Twelve pistons at 9 mm pitch must move as one. This piece carries them and slides on two 3 mm tubes at (36, 6.6) and (-36, -6.6), in four pressed bushes 4.5 mm across and 5 mm long. Height 0 is the face against which two thin clips hold the piston heads. These are 7 mm across and 1 mm thick, each under a rubber ring squeezed to 0.8 mm. The clips' 2.2 mm screws sit at (9, 27 and 45, 5.9) and at the opposite points. A steel keeper with a 6.5 mm knurled plug sits at height 8.5 on the axis and passes a bore of 11.4 mm. It pushes down with up to 93 N. Springs round the tubes push up at height -10 with 6 N each at home. After 2.5 mm downward, it must meet rods at (27, -5.4) and (-27, 5.4), tops at -6. Strokes may differ by 0.02 mm. Room is 111 × 21.4 mm; steam at 121 °C; 5,000 a year.

Stiffness decides this piece, and steam narrows the choice. PPS with 40% glass gives about 14 GPa and moulds with the many seats in place.

A 2.8 mm plate alone would let the 6 N springs lift the end pistons about 0.35 mm. Two skirts, 10 mm deep and 1.3 mm thick, make it a channel with about 870 mm⁴ at its weakest section. The lift falls to about 0.012 mm, within the limit.

The guide bosses run from -10 to 5.5, so the bushes at their ends span 15.5 mm and resist tilting. Their 4.47 mm seats are finished after moulding to give an even press.

Twelve pockets, 7.4 mm wide and 1.8 mm deep, take head and squeezed ring, and let each piston shift 0.2 mm sideways. The central pushrod tapers from 10.9 to 10.6 mm to pass the bore. Its 6.3 to 6.41 mm hole grips the keeper's plug. Two pins end at -3.5, which leaves the 2.5 mm before they meet the rods.

CAD program (CadQuery, mm):

```python
"""Crossbar. A deep channel, so that all twelve pistons get the same stroke. The brief's height 0 is z = 105.6 here."""

import cadquery as cq

DRAFT = 1
CHANNELS, PITCH = 12, 9  # one row of a 96-well plate
ROW = [(k - (CHANNELS - 1) / 2) * PITCH for k in range(CHANNELS)]
BLOW_OUT = 2.5
PILOT = 1.8
EJECTOR_L = 109
PISTON_HEAD_D = 7
PISTON_HEAD_H = 1
BAR_Z, BAR_T, BAR_HALF, SKIRT_H, SKIRT_T, SCREW_BOSS_H = 105.6, 2.8, 10.2, 10, 1.3, 4.3  # crossbar at home
CUSHION = 0.8  # an O-ring squeezed to this holds each piston's head on the comb with about 5 N
POCKET = PISTON_HEAD_H + CUSHION
ROD_Z = 55.6
ROD_L = 44
BUSH_SEAT = 4.47
BUSH_Z0 = BAR_Z - SKIRT_H
BUSH_Z1 = BAR_Z + 5.5
RODS = [(s * 3 * PITCH, -s * 5.4) for s in (1, -1)]
GUIDES = [(s * 4 * PITCH, s * 6.6) for s in (1, -1)]
COMB_SCREWS = [(s * k * PITCH, s * 5.9) for s in (1, -1) for k in (1, 3, 5)]
COUPLING_Z = 117
KEEPER_D = 6.5
KEEPER_RIM_T = 2
KEEPER_NOSE = 0.9
PUSHROD_Z = COUPLING_Z - KEEPER_NOSE - KEEPER_RIM_T


def peg(start, end, d0, d1=None):
    """A round boss or hole from start to end, tapering from d0 to d1."""
    start = cq.Vector(*start)
    way = cq.Vector(*end) - start
    if d1:
        return cq.Solid.makeCone(d0 / 2, d1 / 2, way.Length, start, way)
    return cq.Solid.makeCylinder(d0 / 2, way.Length, start, way)


top = BAR_Z + BAR_T
bar = (
    cq.Workplane("XY", origin=(0, 0, BAR_Z))
    .placeSketch(cq.Sketch().rect(EJECTOR_L, 2 * BAR_HALF).vertices().fillet(2.5))
    .extrude(BAR_T, taper=DRAFT)
)
skirt_y = BAR_HALF - SKIRT_T / 2
skirts = (
    cq.Workplane("YX", origin=(0, 0, BAR_Z))
    .pushPoints([(-skirt_y, 0), (skirt_y, 0)])
    .rect(SKIRT_T, EJECTOR_L - 5)
    .extrude(SKIRT_H, taper=0.6)
)
bar = bar.union(skirts)
bar = bar.union(peg((0, 0, top), (0, 0, PUSHROD_Z), 10.9, 10.6))  # pushrod
bar = bar.cut(peg((0, 0, top), (0, 0, PUSHROD_Z), KEEPER_D - 0.2, KEEPER_D - 0.09))
for x, y in RODS:  # pins that meet the ejector rods after blow-out
    bar = bar.union(peg((x, y, BAR_Z), (x, y, ROD_Z + ROD_L + BLOW_OUT), 3.2, 3))
for x, y in GUIDES:
    for z in (BUSH_Z0, BUSH_Z1):
        bar = bar.union(peg((x, y, BAR_Z), (x, y, z), 6.6, 6.33))
    bar = bar.cut(peg((x, y, BUSH_Z0), (x, y, BUSH_Z1), BUSH_SEAT))
for x, y in COMB_SCREWS:
    bar = bar.union(peg((x, y, top), (x, y, BAR_Z + SCREW_BOSS_H), 4.8, 4.6))
    bar = bar.cut(peg((x, y, BAR_Z), (x, y, BAR_Z + SCREW_BOSS_H), PILOT, PILOT + 0.1))
pockets = (
    cq.Workplane("XY", origin=(0, 0, BAR_Z))
    .pushPoints([(x, 0) for x in ROW])
    .circle(PISTON_HEAD_D / 2 + 0.2)
    .extrude(POCKET)
)

result = bar.cut(pockets)
```
